The vehicle's lift portal needs a lid over its two lift drives, to keep out dust and dropped tools.

Datum: the portal's centre, level with the top of its frame; x across, y lengthwise. Three cross beams, 60 wide, run along x at y = −345, −95 and 345. Each has M5 threads at x = −690, −230, 230 and 690, in a 6 mm wall. The towers' outer cladding ends at x = ±878, and the posts at y = ±475. Beams, posts and cladding all end at the same height, and the lid should hide their top edges.

A fitter may lean on it with 1 kN anywhere. The motors come out upward once it is off. The place is indoors. 20 a year.

All supports lie in one plane, so a flat sheet is enough: 1756 × 950 mm, level with the cladding and posts on every side. It is laser-cut S235, powder-coated, without bends; its only welds hold four nuts underneath, whose threads are masked from the powder.

The front and rear edges are the weak places, as they overhang the last beam by 475 − 375 = 100 mm. With 1 kN there, and about 200 mm of sheet helping, the bending is 1000 × 100 = 100,000 N·mm. A 5 mm sheet then sees 120 N/mm², which S235 bears. The price is about 65 kg high on the vehicle. The lid must come off before a motor can, some 3.5 m above the floor, and is too heavy to handle there; flush on every side, a plain sheet would offer nothing to lift it by. So four M8 lifting eyes screw into weld nuts under it, at x = ±450 and y = ±220, clear of the beams. Threads in the 5 mm sheet itself would grip by a turn or two at most, as an eye's thread stops short of its collar; the nuts add 6.5 mm below that gap. If only two eyes carry, each bears 33 kg, and an M8 eye is good for about 95 kg with its sling at 45°. In use, M8 × 12 button-head screws close the holes.

Twelve holes match the beams' threads. They are 7 mm for M5 screws, which gives 1 mm of play each way for welded beams that never stand exactly in place. A button head still covers the hole.

The part in build123d (millimetres):

```python
"""Roof."""

from build123d import *

def grid(us, vs):
    return [(u, v) for u in us for v in vs]


def row(first, pitch, count):
    return [first + pitch * i for i in range(count)]


POST, POST_X, POST_Y = (100, 100, 8), (775, 875), 425
POST_GAP = POST_Y - POST[1] / 2
BEAM = (60, 100, 6)
BEAM_Y = POST_GAP - BEAM[0] / 2
BEAMS_Y = (-BEAM_Y, -95, BEAM_Y)  # the middle one stands off centre, clear of the lift drives
ROOF_T, ROOF_SCREWS_X = 5, row(-690, 460, 4)
ROOF_EYES, EYE_NUT_PILOT = grid((-450, 450), (-220, 220)), 10.5  # M8 weld nuts to DIN 929, under the lid, take lifting eyes
CLAD_T = 3
LOW = (Align.CENTER, Align.CENTER, Align.MIN)
CUT = Mode.SUBTRACT
X, Y, Z = Vector(1, 0, 0), Vector(0, 1, 0), Vector(0, 0, 1)
WAY = {"x": X, "y": Y, "z": Z}
MIDDLE = [(0, 0)]


def spot(axis, along, u, v):
    """A point at `along` on an axis; u and v are the other two coordinates, in the order x, y, z."""
    return Vector({"x": (along, u, v), "y": (u, along, v), "z": (u, v, along)}[axis])


def aim(point, way, side=None):
    """A place whose z points along way, and whose x along side."""
    return Plane(origin=point, z_dir=way, x_dir=side or (Y if abs(Vector(way).X) > 0.9 else X)).location


def seats(axis, sign, face, points):
    """Places on a face that looks along sign * axis."""
    return [aim(spot(axis, face, *p), WAY[axis] * sign) for p in points]


def boss(axis, d, span, points=MIDDLE, mode=Mode.ADD):
    with Locations(*seats(axis, 1, min(span), points)):
        Cylinder(d / 2, abs(span[1] - span[0]), align=LOW, mode=mode)


def holes(axis, d, span, points=MIDDLE):
    boss(axis, d, span, points, CUT)


CLAD_Y = POST_Y + POST[1] / 2
ROOF_SCREWS = grid(ROOF_SCREWS_X, BEAMS_Y)

with BuildPart() as part:
    Box(2 * (POST_X[1] + CLAD_T), 2 * CLAD_Y, ROOF_T, align=LOW)
    holes("z", 7, (0, ROOF_T), ROOF_SCREWS)
    holes("z", EYE_NUT_PILOT, (0, ROOF_T), ROOF_EYES)

result = part.part
```
